This cover of a 400 V tap-off box carries the fuses; opening it isolates the machine. Datum: the base's handle end (x), centre line (y) and seam (z).

- Base rim: 180 × 94 mm, flange 4.5 mm out. Its 2.7 mm tongue squeezes a 4 mm gasket by 1.2 mm.
- Hinges: 3 mm pins at x 191, z 8, in 4.4 mm gaps at y ±38.
- Fuse carrier: holes at x 21 and 51, y ±37.5; top at z 12, bosses to z 16.
- Lock screw: x −5.9, y 0; 4 mm shoulder on a 9 mm post, z 6.5 to 16.
- Hook knobs: x 31, y ±56, top at z 17.5. Locked, 8.8 mm along x above z 3; unlocked, 13 mm, they must block the cover.
- Label: 50 × 66 mm.

One hand opens it with 60 N; shut, it resists 100 N. IP55, 40 °C, 20,000 a year.

The cover has to seal, carry fuses and refuse to shut over an unlocked hook. It is injection moulded in flame-retardant polycarbonate (PC V0), which insulates the hand.

The rim lands on the base's flange. The gasket's seat is 5.5 mm above that, so the foam keeps 5.5 − 2.7 = 2.8 mm.

The low roof's inside is at z 16.5, just over the carrier's bosses. Towards the handle the roof rises 7 mm. The carrier's 9.5 mm screws end there at z 19.5 and would pierce the low roof, whose top is at z 19.

A cap covers each knob. Ribs inside it stand about 10 mm apart, which passes 8.8 mm but not 13 mm.

The handle is a loop 203 mm from the hinges. A 3 mm lug in its middle takes the lock screw; the pull adds 100 × 203/197 = 103 N. The hinge arms are 3.8 mm wide, with 0.3 mm of play on each side.

CAD program (CadQuery, mm):

```python
"""Cover, in its place on the base. Here z runs up from the base's floor, so the seam, the brief's z 0, lies at SEAM = 54."""

from math import atan2, cos, degrees, radians, sin, sqrt
import cadquery as cq

LENGTH, WIDTH, CORNER, SEAM = 180, 94, 4.5, 54
WALL, RIB, DRAFT, RIB_DRAFT = 2.5, 2, 1, 0.6
SPINE_OUT = 10
SPINE_W = 9
RIM_OUT, RIM_TOP, SKIRT = 5.5, 62, 2.2
LID_X, LID_W, LID_TOP = (7, 178), 93.5, 73
RAMP_X, RAISED_TOP = (39, 77), 80
HANDLE_X, HANDLE_T, HANDLE_R, HANDLE_Z = -14, 3.4, 7, 63
HANDLE_RISE = [(-RIM_OUT - 0.5, SEAM), (HANDLE_X + HANDLE_T + 1, HANDLE_Z)]
LABEL_X, LABEL, LABEL_PAD, LABEL_T = 110.5, (50, 66), 1.5, 0.2
PANEL_X, PANEL = 31, (13, 73)
EAR_ROOT, EAR_R, EAR_TIP, EAR_TOP = 25, 8.5, 65.5, 76
EAR_T = 1.4
GASKET_IN = 2
KEEPER_L = 8.2
LUG_Z = 67
LUG_TOP = 70
LOCK_X = KEEPER_L / 2 - SPINE_OUT
LOCK_D = 4
LOCK = [(LOCK_X, 0)]
HINGE_X, HINGE_Y, HINGE_Z = 191, 38, 62
KNUCKLE_R = 4
KNUCKLE_W = 3.8
PIN_D, PIN_L = 3, 12
PIN_FREE = PIN_D + 0.2
HOOK_X = 31
HOOK_Y = 56
DRAW, LIFT = 1, 0.5  # the busbar trunking, which the hooks grip, draws a hook out by DRAW against its spring; after LIFT more, the knob lands on the base
KNOB_FLATS = 8.8
KNOB_FOOT = 1.5
KNOB_Z = SEAM + DRAW + LIFT
HOOKS = [(HOOK_X, HOOK_Y), (HOOK_X, -HOOK_Y)]
CARRIER_Z = 64
CARRIER_SCREWS = [(x, y) for x in (21, 51) for y in (-37.5, 37.5)]
BOSS_D = 7
PILOT = 2.8


def tangent(start, end, step):
    """Heading and length of the straight between two bends with these centres, whose radii differ by step."""
    dx, dz = end[0] - start[0], end[1] - start[1]
    length = sqrt(dx**2 + dz**2 - step**2)
    return degrees(atan2(dz, dx) - atan2(step, length)), length


def oblong(x0, x1, width, radius):
    return cq.Sketch().push([((x0 + x1) / 2, 0)]).rect(x1 - x0, width).reset().vertices().fillet(radius)


def plan(out):
    """The outline of the tub at the seam, grown by out."""
    return oblong(-out, LENGTH + out, WIDTH + 2 * out, CORNER + out)


def lobe(root_y, root_w, tip_y, radius):
    """A tapered, round-nosed outline on one side of the box, at the hook."""
    heading, length = tangent((root_w / 2, root_y), (0, tip_y - radius), radius)
    half = root_w / 2 + length * cos(radians(heading))
    y = root_y + length * sin(radians(heading))
    return (
        cq.Sketch()
        .segment((HOOK_X + root_w / 2, root_y), (HOOK_X + half, y))
        .arc((HOOK_X + half, y), (HOOK_X, tip_y), (HOOK_X - half, y))
        .segment((HOOK_X - half, y), (HOOK_X - root_w / 2, root_y))
        .close()
        .assemble()
    )


def drafted(outline, z0, z1, draft=DRAFT, edge=0):
    """An outline at z0 that narrows towards z1, where its edge may be rounded."""
    part = cq.Workplane("XY", origin=(0, 0, z0)).placeSketch(outline).extrude(abs(z1 - z0), taper=draft)
    if edge:
        part = part.edges(">Z").fillet(edge)
    if z1 < z0:
        part = part.mirror("XY", (0, 0, z0))
    return part


def posts(places, size, z0, z1, draft=RIB_DRAFT):
    """Bosses, ribs, holes and cores: round (a diameter) or square (length, width), narrowing from z0 to z1."""
    outline = cq.Sketch().push(places)
    outline = outline.rect(*size) if isinstance(size, tuple) else outline.circle(size / 2)
    return drafted(outline, z0, z1, draft)


def across(*points):
    """A profile in x and z, drawn across the box."""
    return cq.Workplane("XZ").polyline(points).close().extrude(WIDTH, both=True)


def roof(down, end_x):
    """All that lies under the lid's top, lowered by down; the ramp climbs as far as end_x."""
    top = LID_TOP + (RAISED_TOP - LID_TOP) * (RAMP_X[1] - end_x) / (RAMP_X[1] - RAMP_X[0]) - down
    return across((HANDLE_X - 5, SEAM - 1), (HINGE_X, SEAM - 1), (HINGE_X, LID_TOP - down), (RAMP_X[1], LID_TOP - down), (end_x, top), (HANDLE_X - 5, top))


def handle_loop():
    """The opening of the handle, which runs on over the raised part of the lid."""
    outline = oblong(HANDLE_X + HANDLE_T, RAMP_X[1], LID_W - 2 * HANDLE_T, HANDLE_R - HANDLE_T + 0.5)
    return drafted(outline, RAISED_TOP + 12, SEAM, RIB_DRAFT)


def lid():
    """The raised lid and the handle, whose sides are flush."""
    outline = (
        cq.Sketch()
        .push([((HANDLE_X + LID_X[1]) / 2, 0)])
        .rect(LID_X[1] - HANDLE_X, LID_W)
        .reset()
        .vertices("<X")
        .fillet(HANDLE_R)
        .reset()
        .vertices(">X")
        .fillet(3)
    )
    return (
        drafted(outline, SEAM, SEAM + 40)
        .intersect(roof(0, HANDLE_X))
        .faces()
        .filter(lambda f: f.normalAt().z > 0.9)
        .edges()
        .filter(lambda e: abs(e.Center().x - RAMP_X[1]) > 1)
        .fillet(1)
        .cut(handle_loop().cut(drafted(oblong(LID_X[0], LENGTH, 2 * WIDTH, CORNER), SEAM, RAISED_TOP, edge=2)))
        .union(posts(LOCK, (KEEPER_L + 1 + 2 * WALL, SPINE_W + 1 + 2 * WALL), SEAM, LUG_TOP))  # the lock's lug, a bridge from rim to handle
        .cut(across((HANDLE_X - 1, SEAM), *HANDLE_RISE, (HANDLE_X - 1, HANDLE_Z)))
    )


def cover_knuckle():
    """An arm from the rim to the eye."""
    rim, low = LENGTH + RIM_OUT, HINGE_Z - KNUCKLE_R
    profile = (
        cq.Workplane("XZ")
        .moveTo(LENGTH, SEAM)
        .lineTo(rim, SEAM)
        .lineTo(rim + 0.5, low)
        .lineTo(HINGE_X, low)
        .threePointArc((HINGE_X + KNUCKLE_R, HINGE_Z), (HINGE_X - sqrt(KNUCKLE_R**2 - 3**2), HINGE_Z + 3))
        .lineTo(rim - 2, HINGE_Z + 3)
        .lineTo(LENGTH, RIM_TOP)
        .close()
        .moveTo(HINGE_X, HINGE_Z)
        .circle(PIN_FREE / 2)
        .extrude(PIN_L, both=True)
    )
    return posts([(HINGE_X, 0)], (40, KNUCKLE_W), SEAM, SEAM + 20).intersect(profile)


def lock_room():
    # Room in the cover for the keeper and the screw
    room = posts(LOCK, (KEEPER_L + 0.8, SPINE_W + 1), SEAM, LUG_Z)
    return room.union(posts(LOCK, LOCK_D + 0.6, LUG_Z, LUG_TOP))


slot = KNOB_FLATS + 1
cover = drafted(plan(RIM_OUT), SEAM, RIM_TOP, edge=1.5)
cover = cover.union(lid())
ears = drafted(lobe(WIDTH / 2 - 4, EAR_ROOT, EAR_TIP, EAR_R), SEAM, EAR_TOP, edge=2.5)
cover = cover.union(ears.mirror("XZ", union=True))
for y in (-HINGE_Y, HINGE_Y):
    cover = cover.union(cover_knuckle().translate((0, y, 0)))

# Label pad and the sunk name panel
cover = cover.union(posts([(LABEL_X, 0)], (LABEL[0] + 3, LABEL[1] + 3), LID_TOP, LID_TOP + LABEL_PAD, 5))
cover = cover.cut(posts([(LABEL_X, 0)], (LABEL[0] + 0.5, LABEL[1] + 0.5), LID_TOP + LABEL_PAD, LID_TOP + LABEL_PAD - LABEL_T, 0))
cover = cover.cut(posts([(PANEL_X, 0)], PANEL, RAISED_TOP, RAISED_TOP - 0.4, 0))

# Inside: the gasket's rebate, the lid's room, and in each ear a slot that passes a knob only when it is locked
cover = cover.cut(drafted(plan(RIM_OUT - SKIRT), SEAM, RIM_TOP - WALL, edge=0.8))
lid_room = drafted(oblong(LID_X[0] + WALL, LID_X[1] - WALL, LID_W - 2 * WALL, 1.5), SEAM + 1, RAISED_TOP)
cover = cover.cut(lid_room.intersect(roof(WALL, RAMP_X[0])))
cover = cover.cut(posts([(LABEL_X, 0)], (LABEL[0] - 1, LABEL[1] - 1), LID_TOP - WALL, LID_TOP - WALL + 1, 30))
cover = cover.cut(posts([(HOOK_X, 0)], (EAR_ROOT - 5, WIDTH - 2 * GASKET_IN), SEAM, EAR_TOP - 1))
ribs = posts([(x + s * (slot / 2 + 2), y) for x, y in HOOKS for s in (-1, 1)], (4, 4), EAR_TOP, KNOB_Z + KNOB_FOOT + 0.7)
ear_room = drafted(lobe(WIDTH / 2 + 1.7, EAR_ROOT - 6, EAR_TIP - EAR_T, EAR_R - EAR_T), SEAM, EAR_TOP - WALL)
cover = cover.cut(ear_room.mirror("XZ", union=True).cut(ribs))

# Bosses for the carrier
cover = cover.union(posts(CARRIER_SCREWS, BOSS_D + 0.3, RAISED_TOP, CARRIER_Z + RIB).intersect(roof(1, RAMP_X[0])))
cover = cover.cut(posts(CARRIER_SCREWS, PILOT, CARRIER_Z + RIB, RAISED_TOP).intersect(roof(WALL, RAMP_X[0])))
cover = cover.cut(lock_room())

result = cover
```
